Under each side motor of a spraying drone is an open-bottomed box that holds the speed controller. Its lid must also carry the spray head, which hangs on a folding rod.

The datum is the motor's axis, with x pointing outward along the arm. The box is 54 mm wide from x = -51 to 44 and narrows to 44 mm at x = -76. Its M3 threads are at x = 39, 23 mm to either side, and at x = -51, 22.5 mm to either side. The end between the two outer ears is set back to x = 38.

The rod's bracket stands at x = 10. It is 16 mm long and 30 mm wide, with M3 threads 10 mm to either side and a 7 mm cable way between them. A hand may push the spray head with 30 N along the arm, 336 mm below the lid. The controller, 56 x 32 mm, sheds its heat into the lid. 600 a year.

The hand load decides the thickness: 30 N x 336 mm = 10 N m enters the plate at the bracket. The plate spans 90 mm between its screws. An outward push draws the bracket's inboard edge away from the plate, so the longer side takes its full moment at the bracket's screws: 10 N m x 61 / 90 = 6.8 N m. The three holes there leave 54 - 7 - 2 x 3.4 = 40.2 mm of width. At 2 mm thick that is 6.8 N m / 26.8 mm³ = 254 MPa on average. 6061-T6 typically yields at about 276 MPa, but sheet is guaranteed only to about 240 MPa.

So a 2 mm plate may stay bent. This one is 2.5 mm thick, which brings the stress down to 6.8 N m / 41.9 mm³ = 162 MPa and hangs the bracket 0.5 mm lower. Stress peaks at the holes, so a load test should confirm the 2.5 mm.

The part is flat, so it is only laser-cut, tumbled and anodised. Aluminium also spreads the controller's heat.

Its outline follows the box, 0.5 mm short at the inboard end, with the same set-back between the ears. Four 3.4 mm holes fix it to the box. Two more take the bracket's screws, and a 7 mm hole between them passes the cable.

The part in FreeCAD (millimetres):

```python
"""Rod cover."""

import FreeCAD as App
import Part
from FreeCAD import Vector

CLEAR = {2.5: 2.9, 3: 3.4, 4: 4.5, 5: 5.5}  # ISO 273 medium
BOLT_GRIP = 44
BOX_X0 = -76
BOX_X1 = 44
BOX_TAPER_X = -51
BOX_W = 54
BOX_END = 38  # the ears each side of this face reach past the motor's bell: the folded aircraft stands on them
COLLAR_AF = BOLT_GRIP
COVER_T, COVER_SCREWS = 1.5, [(39, -23), (39, 23), (-51, -22.5), (-51, 22.5)]
ROD_X = 10
WIRE_WAY = 7
ROD_COVER_T = 2.5  # the side boxes' covers carry the rods, and the hand that swings them to their stops
ROD_BRACKET_SCREW = 10


def upright_edges(shape, z):
    """The upright edges, whose middles lie at height z."""
    return [e for e in shape.Edges if abs(e.CenterOfMass.z - z) < 0.01]


def drill(shape, points, radius, thickness):
    holes = [Part.makeCylinder(radius, thickness + 2, Vector(x, y, -1)) for x, y in points]
    return shape.cut(holes)


def box_plan(start, thickness):
    half = [(start, -COLLAR_AF / 2), (BOX_TAPER_X, -BOX_W / 2), (BOX_X1, -BOX_W / 2)]
    points = [Vector(x, y, 0) for x, y in [*half, *[(x, -y) for x, y in reversed(half)]]]
    plate = Part.Face(Part.makePolygon([*points, points[0]])).extrude(Vector(0, 0, thickness))
    corners = [e for e in upright_edges(plate, thickness / 2) if e.CenterOfMass.x > BOX_X1 - 0.01]
    plate = plate.makeFillet(4, corners)

    notch = Part.makeBox(20, 38, thickness + 2, Vector(BOX_END, -19, -1))
    notch = notch.makeFillet(6.5, upright_edges(notch, thickness / 2))
    return plate.cut(notch)


def make_box_cover(thickness=COVER_T):
    plate = box_plan(BOX_X0 + 0.5, thickness)
    return drill(plate, COVER_SCREWS, CLEAR[3] / 2, thickness)


cover = make_box_cover(ROD_COVER_T)
cover = drill(cover, [(ROD_X, -ROD_BRACKET_SCREW), (ROD_X, ROD_BRACKET_SCREW)], CLEAR[3] / 2, ROD_COVER_T)
cover = drill(cover, [(ROD_X, 0)], WIRE_WAY / 2, ROD_COVER_T)

result = cover
Part.show(result)
```
